- 10,000 a year, two per robot joint reducer, each driving one crank.
- Input: a 24-tooth motor pinion, module 1, 20° pressure angle, with its axis 36 mm from the crank's.
- Crank: ten-tooth involute spline, module 1.25, 20° pressure angle, 14.9 mm over the tips, 12.25 mm across the roots, teeth 2.65 mm thick on the pitch circle. Circlips on the crank leave 7 mm between them.
- Surroundings: a round pocket, 58 mm across, centred on the crank.
- Torque: 17 N m at every start; about 1,200 rpm at the pinion; greased.
- Both gears of a unit must go on with their cranks in the same phase, and the fitter has to see that they do.
- Play in teeth and spline adds to the arm's lost motion, divided by 40.

A 36 mm centre distance and 24 pinion teeth at module 1 leave 2 × 36 − 24 = 48 teeth. The tips are 50 mm across, which clears the pocket by 4 mm. The width fills the 7 mm between the circlips.

At a start the tooth force is 17 / 0.024 = 710 N, repeated over the whole life, so the gear is carburised 16MnCr5. It is turned from bar, broached, then hobbed while held on its spline, so that teeth and spline keep one phase. A splined plug holds the bore to size during the quench.

Teeth are thinned by 0.04 mm for running play. The spline has 0.003 mm, a push fit reached by pairing gears with cranks. A 1 mm chamfer under the bore leads it on.

Of three 4 mm holes, the middle one lies on a 12 mm radius instead of 16 and marks the first spline space. The fitter points both the same way.

CAD program (build123d, mm):

```python
"""Spur gear. The first spline space lies under the middle hole, at +y."""

import math
from build123d import *

LEAD = 0.5  # chamfer at the top of the three holes
SPLINE_TEETH, SPLINE_MODULE = 10, 1.25  # involute spline 15 x 10 x 1.25
SPLINE_TOOTH = 2.65
SPLINE_PLAY = 0.003  # a push fit on the flanks: gear and crank are paired to between 0 and 0.006
SPLINE_BORE_D, SPLINE_SPACE_D, SPLINE_SPACE = 12.5, 15.1, SPLINE_TOOTH + SPLINE_PLAY  # in the gear, as hardened
SPLINE_LEAD = 1  # chamfer under the gear's bore
MODULE, PRESSURE_ANGLE, BACKLASH = 1, 20, 0.04
GEAR_TEETH = 48
GEAR_D = MODULE * (GEAR_TEETH + 2)
GEAR_W = 7
GEAR_HOLE_D, GEAR_HOLE_R, TIMING_HOLE_R = 4, 16, 12


def polar(radius, degrees):
    return radius * math.cos(math.radians(degrees)), radius * math.sin(math.radians(degrees))


GEAR_HOLE_SPOTS = [(GEAR_HOLE_R, 0), (0, TIMING_HOLE_R), (-GEAR_HOLE_R, 0)]


def from_above(spots, z):
    return Locations(*[Pos(x, y, z) for x, y in spots])


def from_below(spots, z):
    return Locations(*[Pos(x, y, z) * Rot(180, 0, 0) for x, y in spots])


def chamfered_hole(d, depth, lead=LEAD):
    CounterSinkHole(d / 2, d / 2 + lead, depth, 90)


def involute_outline(module, teeth, root_d, tip_d, thickness):
    """Involute teeth of the given thickness on the pitch circle; the first points along +y."""
    alpha = math.radians(PRESSURE_ANGLE)
    base_r = module * teeth / 2 * math.cos(alpha)
    flank = []
    for step in range(5):
        r = (root_d + (tip_d - root_d) * step / 4) / 2
        roll = math.acos(base_r / r)
        flank.append((r, math.degrees(thickness / (module * teeth) + math.tan(alpha) - alpha - math.tan(roll) + roll)))
    with BuildSketch() as outline:
        with BuildLine():
            for k in range(teeth):
                at, pitch = 90 + 360 / teeth * k, 360 / teeth
                rising = Spline(*[polar(r, at - half) for r, half in flank])
                falling = Spline(*[polar(r, at + half) for r, half in reversed(flank)])
                ThreePointArc(rising @ 1, polar(tip_d / 2, at), falling @ 0)
                ThreePointArc(falling @ 1, polar(root_d / 2, at + pitch / 2), polar(root_d / 2, at + pitch - flank[0][1]))
        make_face()
    return outline.sketch


with BuildPart() as gear:
    teeth = involute_outline(MODULE, GEAR_TEETH, GEAR_D - 4.5 * MODULE, GEAR_D, math.pi * MODULE / 2 - BACKLASH)
    extrude(teeth, GEAR_W, dir=(0, 0, 1))
    spline = involute_outline(SPLINE_MODULE, SPLINE_TEETH, SPLINE_BORE_D, SPLINE_SPACE_D, SPLINE_SPACE)
    extrude(spline, GEAR_W, dir=(0, 0, 1), mode=Mode.SUBTRACT)
    with from_below([(0, 0)], 0):
        chamfered_hole(SPLINE_BORE_D, GEAR_W, SPLINE_LEAD)
    with from_above(GEAR_HOLE_SPOTS, GEAR_W):
        chamfered_hole(GEAR_HOLE_D, GEAR_W)

result = gear.part
```
